A small drone holds its height by air pressure. Its barometer hangs under a circuit board, over a printed seat with a pipe to still outside air. Air from inside the body must not leak in, or the height reading will follow the rotors.

- The gap between board and seat is 1.0 mm.
- The seat is flat, 5.8 × 6.3 mm with 2 mm corners. A pocket of 3.2 × 3.7 mm lies in its middle.
- The barometer and its solder joints take up no more than 2.5 × 3 mm about the same centre. Nothing may press on them.
- The seat is a grainy printed surface.
- The seal goes on the board first, and the board is then lowered onto the seat. It must come off again for repair.

One goes into each drone, 200 a year.

A grainy seat needs a soft seal, and the thin board must not be bent by it. Closed-cell foam suits both, as air does not pass through its cells. Self-adhesive sheet stays on the board during assembly and lifts off the seat with it.

The sheet is 1.5 mm thick and is squeezed to 1.0 mm, a third, which presses it into the grain and takes up errors in height.

The outline matches the seat. The opening is 2.8 × 3.3 mm, so the foam stays off the barometer and leaves a frame 1.5 mm wide all round. Of that, 1.3 mm rests on the seat outside the pocket. The shape is flat, so a laser cuts it without a die.

The model, in build123d:

```python
"""Barometer gasket. Closed-cell foam, squeezed by a third"""

from build123d import *

GASKET = (5.8, 6.3, 2)
GASKET_HOLE = (2.8, 3.3, 0.5)
GASKET_T = 1.5

with BuildPart() as gasket:
    with BuildSketch():
        RectangleRounded(*GASKET)
        RectangleRounded(*GASKET_HOLE, mode=Mode.SUBTRACT)
    extrude(amount=GASKET_T)

result = gasket.part
```
